We need the upper surface of a camera aircraft's left outer wing panel, 30 a year. Datum: leading edge at the panel's root, x aft, y outboard, z up from the chord plane.

- Section: NACA 4415. Chord 348 at the root; 270 at y 1078, where the leading edge lies at x 50.
- It meets the lower skin on the chord plane at the nose and ends on the rear spar's back face, x 278 at the root and 250 at the tip.
- Under it lie ribs at y 3, 238 and 1058, a spar cap 20 wide centred on x 116, and foam at x 62 to 86 and 160 to 230 (inboard of y 238: 46 to 76, 160 to 236).

At 4 g the spar under it shortens by 0.21 %. Sun heats the skin 30 K above the wood. Suction is about 1 kPa. Showers are normal. We can't laminate.

The skin must keep a true section and not wrinkle when it is squeezed and hot. I vacuum-form it from 1.5 mm ABS, which thins to about 1.3 mm as it stretches over the mould, and rout the edges. On the chord plane the nose stands upright and nothing curls under, so the skin lifts straight off its mould.

Wood hardly grows with heat, so the skin is held back: 2,200 MPa × (0.0021 + 30 × 0.00008) = 10 MPa. The widest flat strip without support runs from the cap's edge at x 126 to the foam at x 160. Those 34 mm buckle at 3.6 × 2,200 × (1.3 / 34)² = 11.6 MPa. The margin is small, so a hot load test comes first.

The skin stands back 0.09 mm from each seam to leave room for glue. It has no holes, so rain has no way in from above.

CAD program (build123d, mm):

```python
"""Left upper skin. x and z are as in the brief, but y = 0 is the aircraft's middle: the panel's root lies at y -422 and its tip at -1500."""

import math
from functools import cache
from build123d import *

ADD, CUT, KEEP = Mode.ADD, Mode.SUBTRACT, Mode.INTERSECT
SEAM = 0.09
CHORD, TIP_CHORD, TIP_NOSE = 348, 270, 50
THICK, CAMBER = 0.15, 0.04  # NACA 4415
PANEL_ROOT = 422
PANEL_TIP = 1500
SKIN = 1.3
FLAP_CHORD = 70


def pad(corners, plane, amount, radius=0, mode=ADD):
    """A polygon, with rounded corners if asked, extruded from a plane."""
    with BuildSketch(plane) as outline:
        with BuildLine():
            Polyline(*corners, close=True)
        make_face()
        if radius:
            fillet(outline.vertices(), radius)
    extrude(outline.sketch, amount, dir=plane.z_dir, mode=mode)


def foil(nose, chord, thick, camber, inset=0, upto=0.94, count=20):
    """A four-digit NACA section as (x, z), from below round the nose to above, as far back as upto, set in by inset."""
    def point(u):
        x = u * u
        half = 5 * thick * (0.2969 * abs(u) - 0.126 * x - 0.3516 * x ** 2 + 0.2843 * x ** 3 - 0.1036 * x ** 4) + 0.6 * x ** 4 / chord
        mean = camber * (1 - ((x - 0.4) / (0.4 if x < 0.4 else 0.6)) ** 2)
        return Vector(nose + chord * x, chord * (mean + math.copysign(half, u)))

    points = []
    for k in range(-count, count + 1):
        u = math.sqrt(upto) * k / count
        way = (point(u + 1e-5) - point(u - 1e-5)).normalized()
        points.append((point(u).X + inset * way.Y, point(u).Y - inset * way.X))
    return points


def foil_wire(points):
    return Wire([Edge.make_spline(points, parameters=list(range(len(points)))), Edge.make_line(points[-1], points[0])])


def planform(y, tapered):
    """Leading edge and chord at y."""
    share = (y - PANEL_ROOT) / (PANEL_TIP - PANEL_ROOT) if tapered else 0
    return TIP_NOSE * share, CHORD + (TIP_CHORD - CHORD) * share


def rear_face(y):
    return sum(planform(y, True)) - FLAP_CHORD


def wing_body(y0, y1, inset=0, upto=0.94):
    tapered = y1 > PANEL_ROOT + 50
    return Solid.make_loft([foil_wire([(x, y, z) for x, z in foil(*planform(y, tapered), THICK, CAMBER, inset, upto)]) for y in (y0, y1)], True)


def wing_skin(y0, y1, way):
    """A skin from the chord plane at the nose to the rear spar."""
    add(wing_body(y0, y1))
    add(wing_body(y0 - 1, y1 + 1, SKIN), mode=CUT)
    ends = [(rear_face(y) if y0 > 0 else CHORD - FLAP_CHORD, y) for y in (y0 + SEAM, y1 - SEAM)]
    pad([(-5, y0 + SEAM), *ends, (-5, y1 - SEAM)], Plane.XY.offset(way * SEAM), way * 60, mode=KEEP)


@cache
def make_right_upper_skin():
    with BuildPart() as skin:
        wing_skin(PANEL_ROOT, PANEL_TIP, 1)
    return skin.part


part = make_right_upper_skin()
about = Plane.XZ

with BuildPart() as other:
    add(part)
    mirror(about=about, mode=Mode.REPLACE)

result = other.part
```
